Each ski of a towed seabed sled needs an upright wall along both edges to stiffen its sole; that makes eight a year. Take the ski's pivot as datum, x forward.

- The sole is 400 mm wide and 9.5 mm thick. Its top face lies 165.5 mm below the datum, flat from x = -770 to 600, then turns up on a 300 mm radius to 30 degrees.
- At the end of that bend the next plate, 100 mm high, carries on along the sole's nose, which runs straight on for 350 mm, to x = 1053.
- The ski pitches 21 degrees each way under a leg 335 mm across, on the ski's centreline.

Worst load: 28 kN down at the pivot while only the sole's two ends touch ground. Seawater, sand and stones.

On its own, a 9.5 mm sole would fold: the moment at the pivot is about 12.5 kNm, and the sole's modulus only 6,000 mm³. Two walls 127 mm high turn it into a channel of about 82,000 mm³, at 152 MPa.

The lower edge follows the sole's flat and its 300 mm bend, so the wall also holds the bend in shape. Its front end is square to the nose and 100 mm long, to match the next plate. As yet no weld joins the two, and that must change: with the ground at x = 1053 the moment at this joint is still 3.6 kNm, which would put the sole alone at about 590 MPa, beyond the 355 MPa at which it yields. Welded together over their full 100 mm, the plates make a channel of about 53,000 mm³ there, at 67 MPa. The top edge is straight and level back to the tail, where an 8 mm radius takes off the corner. Standing near the sole's edges, the walls pass outside the 335 mm leg when the ski pitches.

The plate is 7.94 mm S355, laser-cut in one piece about 1.5 m long. The edges are broken by 0.5 mm so that paint holds on them.

CAD program (OpenSCAD, mm):

```openscad
// Ski side, drawn lying flat: x forward and y up from the ski's pivot, z from the middle of the plate's thickness.

$fn = 360;

T8 = 7.94;
T10 = 9.53;
EDGE_BREAK = 0.5;  // ground on cut pieces too large for the tumbler, for hands, cables and paint
SKI_TAIL = 770;
SKI_FLAT = 600;
SKI_DROP = 175;
SKI_BEND_R = 300;
SKI_NOSE_ANGLE = 30;
SKI_WALL_ROOT = 100;

function polar(r, angle, about = [0, 0]) = about + r * [cos(angle), sin(angle)];

function arc(r, start, end, about = [0, 0]) =
    let (steps = ceil($fn * abs(end - start) / 360))
    [for (k = [0 : steps]) polar(r, start + (end - start) * k / steps, about)];

SKI_FLOOR = T10 - SKI_DROP;
SKI_BEND_AT = [SKI_FLAT, SKI_FLOOR + SKI_BEND_R];
SKI_NOSE_AT = polar(SKI_BEND_R, SKI_NOSE_ANGLE - 90, SKI_BEND_AT);
SKI_WALL_TOP = polar(SKI_WALL_ROOT, SKI_NOSE_ANGLE + 90, SKI_NOSE_AT);
SKI_TAIL_R = 8;

module wall_outline() {
    polygon(concat(
        [[-SKI_TAIL, SKI_FLOOR]],
        arc(SKI_BEND_R, -90, SKI_NOSE_ANGLE - 90, SKI_BEND_AT),
        [SKI_WALL_TOP],
        arc(SKI_TAIL_R, 90, 180, [-SKI_TAIL + SKI_TAIL_R, SKI_WALL_TOP[1] - SKI_TAIL_R])
    ));
}

// The outline is convex, so a hull draws the chamfers around both faces.
module wall() {
    hull() {
        linear_extrude(height = T8 - 2 * EDGE_BREAK, center = true)
            wall_outline();
        linear_extrude(height = T8, center = true)
            offset(delta = -EDGE_BREAK)
                wall_outline();
    }
}

wall();
```
